Users bend a 3 mm fibre cable sharply where it leaves its plug. This part has to spread that bend and stay on the plug. Datum: housing's rear face x=0, cable axis y=z=0; mm.
- Cable: Ø3, free to slide a little.
- Crimped ring on the cable: Ø4.5 from x=-7.2 to x=-3.8, necking to Ø3.8 at x=-3, until x=0.
- Housing: two halves close round the part. Room x=-7.6 to x=-1.2, 7.8 wide, z=-3.7 to z=4.2. Rear wall 1.2 thick, with an opening 6.2 wide and 6 high.
- A pull grip passes above: its underside is at z=3 from x=29.7 on.
- Bending in every direction, 0–70 °C.
- 200,000 a year.

Flexible TPE, injection moulded round core pins, makes head and sleeve in one piece.

The head is 7.4 x 7 mm and is trapped when the housing closes. It can't pass the 6.2 mm opening, so the boot needs no glue. A 6.1 mm square neck fills that opening and keeps the boot from turning. Inside, the bore fits the crimped ring, then narrows to 3.2 mm, which still lets the cable slide.

The sleeve reaches 39 mm behind the housing. It is 6 mm across at first and tapers from x=12 to 4.4 mm at its end, so it grows softer toward the tip. Where the grip begins, the taper leaves about 0.5 mm beneath it.

Nine grooves, 1 mm wide, cut the sleeve down to 4.4 mm. Each leaves a pair of 1.2 mm spines, turned by 90° from one groove to the next, so it bends both ways. The bend radius it gives is to be tested.

CAD program (CadQuery, mm):

```python
"""Boot. Here x runs from the plug's tip, so the housing's rear face, the brief's x=0, is at x=72 (LENGTH); y and z are the brief's."""

import cadquery as cq

LENGTH = 72
CORE_DRAFT = 3
PLAY = 0.1
GAP = 0.2
CORNER = 0.7
EDGE = 0.3
WALL = 1.2
RIB_T = 1.4
ANCHOR_X = 62.5
CABLE_D = 3
FLANGE_T = 1.05
RIB_PLAY = 0.15
BARB_X = ANCHOR_X + RIB_T / 2 + RIB_PLAY + FLANGE_T
BARB_L = 3.6
BARB_D = 3.8
STEM_X = BARB_X + BARB_L + 1
STEM_L = 3
STEM_D = 2.5
STEM_END = STEM_X + STEM_L
RING_X, RING_WALL, YARN_T, JACKET_T = BARB_X + 0.4, 0.3, 0.05, 0.35  # yarn and jacket as crimped
BOOT_HEAD, BOOT_BORE = (7.4, 7), CABLE_D + GAP
BOOT_D, BOOT_TIP_D, BOOT_CONE, BOOT_END = 6, 4.4, 84, 111
GROOVES, GROOVE_PITCH, GROOVE_W, GROOVE_D, SPINE = 9, 2.4, 1, 4.4, 1.2


def ring_line(wall):
    """The crimped ring's bore, grown by wall. The cable's anchor sits inside the ring, which is wide over the yarn on the anchor's barb, then necks down over the jacket on its stem."""
    wide, narrow = BARB_D / 2 + YARN_T + wall, STEM_D / 2 + JACKET_T + wall
    return [(RING_X, wide), (BARB_X + BARB_L + GAP, wide), (STEM_X, narrow), (STEM_END, narrow)]


def boot_bore(front, rear):
    """Half section of the boot's bore, snug on the ring and loose along the jacket."""
    ring = ring_line(RING_WALL)
    return [(front, 0), (rear, 0), (rear, BOOT_BORE / 2), (STEM_END, BOOT_BORE / 2), *ring[:0:-1], (front, ring[0][1])]


boot = (
    cq.Workplane("XY")
    .polyline([(LENGTH, 0), (BOOT_END, 0), (BOOT_END, BOOT_TIP_D / 2), (BOOT_CONE, BOOT_D / 2), (LENGTH, BOOT_D / 2)])
    .close()
    .revolve(360, (0, 0, 0), (1, 0, 0))
)

for k in range(GROOVES):  # their spines stand crosswise in turn
    plane = cq.Workplane("YZ", origin=(BOOT_CONE + GROOVE_W + k * GROOVE_PITCH, 0, 0))
    spine = plane.rect(SPINE, 3 * BOOT_D).extrude(GROOVE_W)
    groove = plane.circle(BOOT_D).circle(GROOVE_D / 2).extrude(GROOVE_W).cut(spine)
    boot = boot.cut(groove.rotate((0, 0, 0), (1, 0, 0), 90 * k))

# head inside the shells
head_end = LENGTH - WALL - PLAY
head = (
    cq.Workplane("XY", origin=((BARB_X + head_end) / 2, 0, 0))
    .placeSketch(cq.Sketch().rect(head_end - BARB_X, BOOT_HEAD[0]).vertices().fillet(CORNER))
    .extrude(BOOT_HEAD[1] / 2, both=True, taper=CORE_DRAFT)
)

# square neck in the rear wall
neck = (
    cq.Workplane("XY", origin=(LENGTH - WALL, 0, 0))
    .box(2 * WALL, BOOT_D + PLAY, BOOT_D + PLAY)
    .edges("|X")
    .fillet(EDGE)
)

bore = cq.Workplane("XY").polyline(boot_bore(BARB_X, BOOT_END)).close().revolve(360, (0, 0, 0), (1, 0, 0))

result = boot.union(head).union(neck).cut(bore)
```
